Thin ABS covers stand in front of a steel wall, and something must tie them to it without a mark on their visible side. Design that spacer.

Datum: the wall's front face. The wall is 2 mm thick, with a 4.5 mm hole at each place, and can be reached from behind. The cover's inner face is flat there, parallel to the wall and 70 mm in front of it. The cover is 2.5 mm thick. In the narrowest cover this flat face is a strip 12.5 mm wide, centred on the place.

Count on 100 N at one spacer when somebody pulls at a cover. The covers come off only for repair. Room temperature, now and then a wipe with a damp cloth. With eight in a product, the year takes 2400.

An ABS spacer can be joined to an ABS cover with solvent cement, which leaves nothing to see outside. So I saw it from 12 mm ABS rod, 70 long, which just fits the narrowest strip. At 2400 a year a saw and a tap are enough, and no mould is needed.

The end face gives 113 mm² of bond, so 100 N load it with 0.9 MPa. The cut must be square, because a slanted end would print through the thin cover or leave a gap in the cement.

The wall end has an M4 thread 10 deep. An M4 x 10 screw from behind passes the 2 mm wall and holds over 8 mm, twice its diameter, which suits a soft thread that is seldom opened.

CAD program (CadQuery, mm):

```python
"""Low post."""

import cadquery as cq

WALL = 2.5
PITCH = {3: 0.5, 4: 0.7, 5: 0.8, 6: 1, 8: 1.25, 10: 1.5}
FRONT_WALL = 72.5
POST_D = 12  # bonded posts behind the covers


def tap(d, depth):
    """A blind thread, with the tap drill's hole below it."""
    pitch = PITCH[d]
    core, drilled = d - pitch, depth + 2 * pitch
    thread = cq.Workplane("XY").circle(d / 2).extrude(depth)
    drill = cq.Workplane("XY").circle(core / 2).extrude(drilled)
    return thread.union(drill)


length = FRONT_WALL - WALL

result = cq.Workplane("XY").circle(POST_D / 2).extrude(length).cut(tap(4, 10))
```
